- Keeps a swinging fork from sliding off the end of a fixed 15 mm shaft in a hip joint.
- The shaft's end has an M5 thread on its axis.
- The fork turns through 120° on a flanged plain bush. The flange is 23 mm across, flush with the fork's face, in a 24 mm recess. Only the flange may rub.
- With the fork centred, the shaft's end stands 0.15 mm proud of the flange.
- At the inner end a fixed wall stands 4.8 mm beyond the shaft's end; nothing may touch it.
- Side loads are light. Clothing and sweat are near.
- Make eight a year.

With only 4.8 mm to the wall, the cap is 3.5 mm thick and its M5 screw is countersunk flush, which leaves 1.3 mm.

A raised boss, 22 mm across and 0.5 mm high, seats on the shaft's end and faces the bush's flange. It is smaller than the 23 mm flange, so it never reaches the fork, and it lifts the outer rim clear of the fork's face. The rim is 30 mm across and covers the 24 mm recess against lint.

Stainless 304 needs no plating, which would wear off where it rubs, and it stands up to sweat. The cap is turned boss side first, so bore and running face are true to each other, then parted off, faced and countersunk. The 11.2 mm countersink leaves 0.65 mm of straight bore under the head.

The model, in OpenSCAD:

```openscad
// Shaft cap.

$fn = 96;

clear_d = 5.5;
countersink_d = 11.2;
cap_d = 30;
cap_t = 3.5;
cap_boss = 0.5;
cap_boss_d = 22;
chamfer = 1;

// (radius, z) corners
cap_profile = [
    [cap_boss_d / 2, 0],
    [cap_boss_d / 2, cap_boss],
    [cap_d / 2, cap_boss],
    [cap_d / 2, cap_t - chamfer],
    [cap_d / 2 - chamfer, cap_t]
];

rotate_extrude()
    polygon(concat(
        [[clear_d / 2, 0]],
        cap_profile,
        [
            [countersink_d / 2, cap_t],
            [clear_d / 2, cap_t - (countersink_d - clear_d) / 2]
        ]
    ));
```
